- Job: base of a dial indicator's gear movement. It carries the front bearings and clamps the movement into the case.
- Datum: dial centre on the spindle axis; x along the spindle, y up as seen from the dial, z towards the dial.
- Case: ledge at z = 6.8 from 14 to 17.7 mm radius, inside a 35.4 mm bore. Three M1.6 threads, 3.7 deep, at 15.7 mm radius and 90, 210 and 330 degrees. Screws are 4 mm long with 3.2 mm heads.
- Jewels, 2.0 across and 0.6 thick: (0, 0), (-1.42, 5.31), (-4.99, 1.06), (2.46, -6.77).
- Pillar ends, 2.0 across: (5.5, 9.5), (-7.8, -6), (11, -1).
- Hairspring stud, 1.52 across: (9.61, -8.15).
- The movement's rack pinion stands at (5.03, -3.35). Its depth in the spindle's rack, which runs along x, must be adjustable by at least 0.15 mm each way.
- Worst torque about the centre: about 400 N mm.
- 10,000 a year, indoors.

The depth adjustment decides the fixing. If the whole plate turns in its bore, a pinion 5.03 mm along x moves towards or away from the rack. Slots 1.8 mm wide and 3.0 long let it turn 0.6 mm each way at 15.7 mm radius, which moves the pinion 0.19 mm. The disc is 35.3 mm across, so it turns in the 35.4 bore and stays centred.

Once tightened, each screw holds 400 / (3 × 15.7) = 8.5 N by friction.

I use 1 mm brass C260 sheet, stamped and then reamed. It is thicker than the 0.6 mm jewels, and leaves 3 mm of each screw in the thread. Jewels and pillar ends are both 2.0 across, so one 1.98 mm reamer makes those seven seats. The stud has a 1.5 mm seat. About 1 mm of metal stays between slot and rim, enough to stamp cleanly.

The part in CadQuery (millimetres):

```python
"""Plate. The slots let the movement turn 2 degrees each way, which sets the depth of its pinion in the rack.

Here z = 0 is the plate's rear face, which lies on the case's ledge, 6.8 mm above the spindle axis.
"""

import math
import cadquery as cq

PRESS = 0.02
SLACK = 0.2


def toward(radius, angle, origin=(0, 0)):
    return origin[0] + radius * math.cos(math.radians(angle)), origin[1] + radius * math.sin(math.radians(angle))


def bearing(start, end):
    return math.degrees(math.atan2(end[1] - start[1], end[0] - start[0]))


PLATE_SEAT_D = 35.4
SCREW_CLEAR = 1.8
PLATE_SCREW_R, PLATE_SCREW_ANGLES = 15.7, (90, 210, 330)
PLATE_SCREWS = [toward(PLATE_SCREW_R, angle) for angle in PLATE_SCREW_ANGLES]
MODULE = 0.3
LEAVES = 8
COUNTER_TEETH = 29
THIRD_TEETH = 26
TAKE_UP_TEETH = 40


def centres(teeth):
    return MODULE * (teeth + LEAVES) / 2


def meet(start, reach, end, back):
    """The point, left of the line from start to end, that lies reach from one and back from the other."""
    span = math.dist(start, end)
    return toward(reach, bearing(start, end) + math.degrees(math.acos((reach**2 + span**2 - back**2) / (2 * reach * span))), start)


CENTRE, COUNTER = (0, 0), toward(5.5, 105)
THIRD = meet(CENTRE, centres(THIRD_TEETH), COUNTER, centres(COUNTER_TEETH))
TAKE_UP = toward(centres(TAKE_UP_TEETH), 290)
SHEET = 1
PLATE_D = PLATE_SEAT_D - SLACK / 2
PLATE_SHIFT = 0.6
JEWEL_D = 2
JEWEL_SEAT = JEWEL_D - PRESS  # a jewelling reamer
BRIDGE_PILLARS = [(5.5, 9.5), (-7.8, -6), (11, -1)]
PLATE_JEWELS = [COUNTER, THIRD, CENTRE, TAKE_UP]
STUD_D = 1.5
HAIR_ANGLE = -60
HAIR_TAIL = 5.5
HAIR_RADII = [1.5 + 0.09 * i + 0.001 * i**2 for i in range(28)]
HAIR_END = HAIR_RADII[0] + 2 * (sum(HAIR_RADII[1::2]) - sum(HAIR_RADII[::2]))
STUD = toward(HAIR_TAIL, HAIR_ANGLE + 90, toward(HAIR_END, HAIR_ANGLE, TAKE_UP))

plate = cq.Workplane("XY").circle(PLATE_D / 2).extrude(SHEET)
for angle, xy in zip(PLATE_SCREW_ANGLES, PLATE_SCREWS):
    plate = plate.pushPoints([xy]).slot2D(2 * PLATE_SHIFT + SCREW_CLEAR, SCREW_CLEAR, angle + 90).cutThruAll()
plate = plate.pushPoints(PLATE_JEWELS + BRIDGE_PILLARS).circle(JEWEL_SEAT / 2).cutThruAll()
plate = plate.pushPoints([STUD]).circle(STUD_D / 2).cutThruAll()

result = plate
```
